- Needed: 80 a year, two per wet bench. Each is the front rim of a pump tray, just behind a drop-down door, and keeps leaked acid off the door.
- Datum: door's inner face y = 0, tray's top z = 0.
- The PP tray's front edge is at y = 2. PP fins stand at both ends, 405 mm apart.
- A burst joint can lose 15 L/min of hydrofluoric acid. It leaves through a slot in the rear wall, 150 mm wide and open down to the tray's top.
- A lip on the door sheds drips from its tip at y 20, z 29. The door swings forward and down about y 12, z -34, and the lip must pass over the rim.
- A 3.5 kg pump is lifted out over the rim and may be set down on it.

Two things bound this rim's height: the leak's level from below and the door's lip from above. At 15 L/min the acid stands (0.00025 / (1.7 × 0.15))^(2/3) = 0.010 m deep on the tray before the slot. A 25 mm rim leaves 15 mm for splashes.

The lip's tip swings at 63.5 mm from the hinge line, and the rim's front top corner lies at 59.8 mm, so they clear by 3.7 mm. A 29 mm rim would be struck.

It is a plain strip of 12 mm PP, routed from sheet and welded to tray and fins, so that the corner is tight without a seal. Its front is flush with the tray's edge, 2 mm from the door. Its back is then at y 14, and drips from the lip fall 6 mm behind it, into the tray.

The model, in build123d:

```python
"""Bay kerb."""

from build123d import *

T = 12  # white PP sheet
CORNER = 4
BASE_Y = 105
KNEE_Z = 330
BAY_Z = 492
TRAY_Z = 868
BAY_T = 20  # the pumps' tray is thick enough for blind threads and gutters
BAY_TOP = BAY_Z + BAY_T
PANEL_Y = (3, 3 + T)
OUTER_FIN = ((518, 530), (0, BASE_Y), (KNEE_Z, TRAY_Z))
INNER_FIN = ((101, 113), (0, 186), (450, TRAY_Z))
BAY = (INNER_FIN[0][1], OUTER_FIN[0][0])
DOOR_GAP = 2
BAY_KERB = (BAY, (PANEL_Y[1] + DOOR_GAP, PANEL_Y[1] + DOOR_GAP + T), (BAY_TOP, BAY_TOP + 25))  # the tray's rim, just behind the door
SUB = Mode.SUBTRACT


def mid(ends):
    return (ends[0] + ends[1]) / 2


def size(ends):
    return ends[1] - ends[0]


def across(room):
    """The axis along which a board is thin."""
    return min((2, 1, 0), key=lambda k: size(room[k]))


def extent(room):
    return [ends for k, ends in enumerate(room) if k != across(room)]


def thick(room):
    return size(room[across(room)])


def datum(room):
    """A sketch plane that takes the bench's sizes and leaves the board lying flat, its corner at the origin."""
    u, v = extent(room)
    return Plane(origin=(-u[0], -v[0], 0))


def span(u, v, r=0, mode=Mode.ADD):
    with Locations((mid(u), mid(v))):
        if r:
            RectangleRounded(size(u), size(v), r, mode=mode)
        else:
            Rectangle(size(u), size(v), mode=mode)


def holes(d, points):
    with Locations(*points):
        Circle(d / 2, mode=SUB)


def board(room, *drilled, windows=(), r=0):
    """A routed rectangular board with (diameter, places) holes and (u, v) windows."""
    with BuildPart() as part:
        with BuildSketch(datum(room)):
            span(*extent(room), r)
            for u, v in windows:
                span(u, v, CORNER, SUB)
            for d, points in drilled:
                holes(d, points)
        extrude(amount=thick(room))
    return part.part


result = board(BAY_KERB)
```
